Two identical motor modules make a robot's shoulder, and this bracket joins them: the first swings the arm fore and aft, the second lifts it sideways. 30 N m peak each; the arm weighs 1.4 kg.

Origin where their axes cross; x rear, y away from the body, z up. The first module's output face is at y = −44, 35 mm across, with four M3 threads on 27 mm, at 45°, and two 3 mm dowels at x = ±11. The second module is 57 mm across and lies from x = −25 to 25. Hold it by its back: four M3 threads on 38 mm, at 45°, and two 3 mm dowels at z = ±19. All four dowels stand 3 mm out of the modules. Its plug is near the middle of that back, 8 mm off the axis.

A cable comes out of the first module's hollow shaft and has to reach the plug. The arm's frame turns in front of x = −25 and outside a radius of 56 mm round the second axis. Build 100 a year.

The two faces stand at a right angle, with the second module in the corner between them. I mill the bracket from one block of 7075, so both faces keep their angle without a joint.

Each face gets a 4 mm wall. Two flanges, 2.5 mm thick, join them above and below the module and turn the angle into a stiff saddle. They clear the module by 1.1 mm and end at x = −24, behind the turning arm.

The dowels carry the torque: 30 / (2 × 0.011) = 1.36 kN each, or 1360 / (3 × 3) = 151 MPa on the wall, as they reach 3 mm into it.

Between the first wall and the second module 11.5 mm stay free. The cable comes through a 16 mm hole, runs back through this gap, leaves by a 12 mm hole in the rear wall and reaches the plug through a 26 mm one.

The saddle is milled from the front, and the holes are drilled in a jig.

CAD program (build123d, mm):

```python
"""Shoulder bracket. A saddle on the pitch output, with a plate for the roll module's back."""

import math
from build123d import *

def polar(r, angle, at=(0, 0)):
    return at[0] + r * math.cos(math.radians(angle)), at[1] + r * math.sin(math.radians(angle))


def circle_of(count, d, first=0, at=(0, 0)):
    return [polar(d / 2, first + 360 * k / count, at) for k in range(count)]


SHOULDER_Y = 190
CLEAR = {2.5: 2.9, 3: 3.4, 4: 4.5, 5: 5.5, 6: 6.6}
SLIP = 0.01
SHOULDER_PLATE = (88, 96)
MODULE_LENGTH = 50
MODULE_BACK = circle_of(4, 38, 45)
MODULE_BOLTS = circle_of(4, 27, 45)
BACK_DOWELS, FRONT_DOWELS, OUTPUT_DOWELS = (circle_of(2, d) for d in (38, 50, 22))  # the module has each pair twice, crosswise
PITCH_FACE = SHOULDER_Y - SHOULDER_PLATE[1] - MODULE_LENGTH
ADD = Mode.ADD
CUT = Mode.SUBTRACT
FRONT = Plane.YZ  # sketch (y, z), heights along x
SIDE = Plane.XZ  # sketch (x, z), heights toward the body, along -y


def disc(d, at=(0, 0)):
    return Face(Wire.make_circle(d / 2, Plane(origin=at)))


def chained(bends):
    """A face from corners (one point) and arcs (three points), joined by straight lines."""
    edges = []
    for bend, after in zip(bends, bends[1:] + bends[:1]):
        if len(bend) == 3:
            edges.append(Edge.make_three_point_arc(*bend))
        if (after[0] - bend[-1]).length > 1e-6:
            edges.append(Edge.make_line(bend[-1], after[0]))
    face = Face(Wire(edges))
    return face if face.normal_at().Z > 0 else -face


def outline(corners, radius=0):
    """A face through corners (x, y) or (x, y, radius)."""
    points, bends = [Vector(*c[:2]) for c in corners], []
    for k, corner in enumerate(corners):
        p, r = points[k], corner[2] if len(corner) > 2 else radius
        a, b = (points[k - 1] - p).normalized(), (points[(k + 1) % len(points)] - p).normalized()
        half = math.acos(max(-1, a.dot(b))) / 2
        bends.append([p + a * (r / math.tan(half)), p + (a + b).normalized() * (r / math.sin(half) - r), p + b * (r / math.tan(half))] if r else [p])
    return chained(bends)


def panel(x0, x1, y0, y1, radius=0):
    return outline([(x0, y0), (x1, y0), (x1, y1), (x0, y1)], radius)


def slab(sketch, z0, z1, mode=ADD, on=Plane.XY):
    """Extrudes a sketch, or a list of them, between two heights over a plane."""
    faces = [on.offset(min(z0, z1)) * f for s in (sketch if isinstance(sketch, list) else [sketch]) for f in s.faces()]
    extrude(faces, amount=abs(z1 - z0), dir=on.z_dir, mode=mode)


def drill(spots, d, z0, z1, on=Plane.XY):
    slab([disc(d, p) for p in spots], z0, z1, CUT, on)


def turned_by(spots, angle, at=(0, 0)):
    return [polar(math.hypot(*p), math.degrees(math.atan2(p[1], p[0])) + angle, at) for p in spots]


back = MODULE_LENGTH / 2
with BuildPart() as part:
    slab(outline([(-PITCH_FACE, -31.5, 10), (24, -31.5, 26), (24, 31.5, 26), (-PITCH_FACE, 31.5, 10)]), back, back + 4, ADD, FRONT)
    slab(outline([(-PITCH_FACE, -31.5, 10), (-6, -31.5), (-6, 31.5), (-PITCH_FACE, 31.5, 10)]) - panel(4 - PITCH_FACE, 20, -29, 29, 7.5), -back + 1, back + 4, ADD, FRONT)
    drill(MODULE_BOLTS, CLEAR[3], PITCH_FACE - 4, PITCH_FACE, SIDE)
    drill(OUTPUT_DOWELS, 3 + SLIP, PITCH_FACE - 4, PITCH_FACE, SIDE)
    drill([(0, 0)], 16, 0, PITCH_FACE, SIDE)
    drill(turned_by(BACK_DOWELS, 90), 3 + SLIP, back, back + 4, FRONT)
    drill(MODULE_BACK, CLEAR[3], back, back + 4, FRONT)
    drill([(0, 0)], 26, back, back + 4, FRONT)
    drill([(-33.5, 0)], 12, back, back + 4, FRONT)  # the arm's cable

result = part.part
```
